Cover the drive chain beside each wheel of a tugger, to keep out fingers and floor dirt. It must come off with the wheel in place.

Origin: the wheel's axle, at the outer face of the drive box. The wheel is 150 mm across and its inner face is 25 mm out. The chain runs from the axle to a sprocket 90.5 mm along, stays within 27 mm above and below the axle, and reaches 23.3 mm out. It ends 118 mm along.

Four standoffs, 25 mm tall and tapped M4, stand at ±104 mm along and ±33 up and down. A plate overhangs the box 46 mm above the axle; keep within 47 mm below it. The box is 133 mm long each way. Its end plates, 6 mm thick, lie beyond that and stand 4 mm proud of its outer face; the axle's housing, 82 mm across, stands 8 mm proud. At the front a sensor bar, held by two M5 screws, crosses 139 mm from the axle, 7 to 42 mm below it, and reaches 40 mm out.

If your cover is in pieces, make them alike. Two wheels a vehicle, 150 vehicles a year.

A cover in one piece would be trapped behind the wheel, so I split it across the axle into two equal halves, 600 a year. Each is held by two screws on its standoffs and slides out lengthwise. The front half must travel 62 mm to clear the wheel, and the sensor bar stops it after 4 mm, so the bar's two screws come out and the bar comes off first. The wheel stays on.

Each half is a shallow pan in 2 mm S235, laser cut and bent on three sides, then powder coated. Its face rests on the standoffs 25 mm out, 1.7 mm clear of the chain. The walls stand 42 mm above and below the axle inside, and the end wall is 133 mm along.

The face lies level with the wheel's inner side, so it is cut back to 78 mm radius, 3 mm clear of the tyre. The wheel itself closes that opening. Behind the wheel the upper and lower walls stop 22 mm out, again 3 mm clear. The rim stands 5 mm off the box, and a 1 mm gap separates the halves.

CAD program (OpenSCAD, mm):

```openscad
/*
Chain guard. Half of the pan over a chain. The wheel closes the gap between the halves, and each slides out from behind it.

X runs along the box, y is vertical and z points outward. The origin is on the axle at the vehicle's middle, so the box's outer face is at z = 80.
*/

$fn = 96;
eps = 0.01;

THIN = 2;
CLEAR_M4 = 4.5;  // ISO 273 clearance hole
WHEEL_D = 150;
AXLE_Z = WHEEL_D / 2;
BOX_HALF = 133;
BOX_IN = 70;
BOX_SIDE = 10;
BOX_Z = [33, 121];
BOX_OUT = BOX_IN + BOX_SIDE;
STANDOFF = 25;
GUARD_HALF = AXLE_Z - BOX_Z[0];
GUARD_GAP = 3;
GUARD_SCREWS = [for (x = [-104, 104], y = [-33, 33]) [x, y]];

rim = BOX_OUT + 5;
face = BOX_OUT + STANDOFF;
bend = THIN;
wheel = WHEEL_D / 2 + GUARD_GAP;

module block(xs, ys, zs) {
    translate([xs[0], ys[0], zs[0]])
        cube([xs[1] - xs[0], ys[1] - ys[0], zs[1] - zs[0]]);
}

// A rectangle about the y axis, with its two top corners rounded.
module hood(half, bottom, top, r) {
    hull() {
        for (x = [r - half, half - r])
            translate([x, top - r]) circle(r);
        translate([-half, bottom]) square([2 * half, top - r - bottom]);
    }
}

// The section of a sheet of thickness t, bent at inside radius r over a face of the given half width.
module folded(half, t, r) {
    difference() {
        hood(half + t, rim, face + t, r + t);
        hood(half, rim - 1, face, r);
    }
}

difference() {
    union() {
        rotate([90, 0, 90])
            linear_extrude(2 * (BOX_HALF - bend - 1), center = true)
                folded(GUARD_HALF, THIN, bend);
        rotate([90, 0, 0])
            linear_extrude(2 * (GUARD_HALF - bend - 1), center = true)
                folded(BOX_HALF, THIN, bend);
    }

    block([-70, 70], [-wheel, wheel], [face - bend - 1, face + THIN + eps]);

    translate([0, 0, face - eps])
        linear_extrude(THIN + 2 * eps) {
            intersection() {
                circle(wheel, $fn = 360);
                square([2 * wheel, 2 * (GUARD_HALF - bend - 1)], center = true);
            }
            for (p = GUARD_SCREWS)
                translate(p) circle(d = CLEAR_M4);
        }

    // Only the half beyond x = 0.5 stays.
    block([-BOX_HALF - THIN - 1, 0.5], [-wheel, wheel], [rim - 1, face + THIN + 1]);
}
```
